This part passes the force of a track's recoil spring to a threaded rod.
- Spring: 75 mm outside, 45 mm inside, 15 mm wire. It presses with 10.7 kN as fitted and 15.5 kN at the end of its travel.
- Rod: M20, through the middle. A nut, 30 mm across flats, holds the part from the front.
- Inside the spring stands a fixed tube, 42 mm outside and 36 mm inside. Its end is 32 mm behind the front end of the fitted spring.
- The part must centre the spring, and meet the tube after 20 mm of travel.
- It works in wet silt and slides with the rod.
- Needed: 120 a year.

A turned flange with a nose covers all of it. The nose is 44 mm across, half a millimetre of room per side in the spring, and 12 mm long: 32 mm to the tube less 20 mm of travel. Its end face is broad enough to land on the whole rim of the tube.

The flange is 75 mm across, like the spring, and 6 mm thick. The wire presses on a 60 mm circle, and the nose backs the flange out to 44 mm, so only 8 mm hangs over. At 15.5 kN that bends it with about 150 MPa. A plain 6 mm washer without the nose would have to span from the nut outward and would dish.

The hole is 21 mm, easy on the M20 thread. I take C45, which stands the nut's and the tube's edges better than mild steel, and zinc-plate it against the silt.

The model, in FreeCAD:

```python
"""Spring seat."""

import FreeCAD as App
import Part
from FreeCAD import Vector

WALL = 6
CLEAR = {3: 3.2, 5: 5.5, 6: 6.6, 8: 9, 10: 11, 12: 13, 20: 21}
SPRING_D = 75
SPRING_WIRE = 15
SPRING_PILOT = 12


def turned(*corners):
    """Half section of a round piece from (diameter, z) corners; a third number chamfers that corner."""
    points = [Vector(c[0] / 2, 0, c[1]) for c in corners]
    outline = []
    for i, c in enumerate(corners):
        p = points[i]
        if len(c) == 3:
            size = c[2]
            for neighbour in (points[i - 1], points[(i + 1) % len(points)]):
                outline.append(p + (neighbour - p).normalize() * size)
        else:
            outline.append(p)
    return Part.Face(Part.makePolygon(outline + [outline[0]]))


pilot = SPRING_D - 2 * SPRING_WIRE - 1
section = turned((CLEAR[20], -WALL), (SPRING_D, -WALL, 0.5), (SPRING_D, 0), (pilot, 0), (pilot, SPRING_PILOT, 1), (CLEAR[20], SPRING_PILOT))
seat = section.revolve(Vector(0, 0, 0), Vector(0, 0, 1), 360)

result = seat
Part.show(result)
```
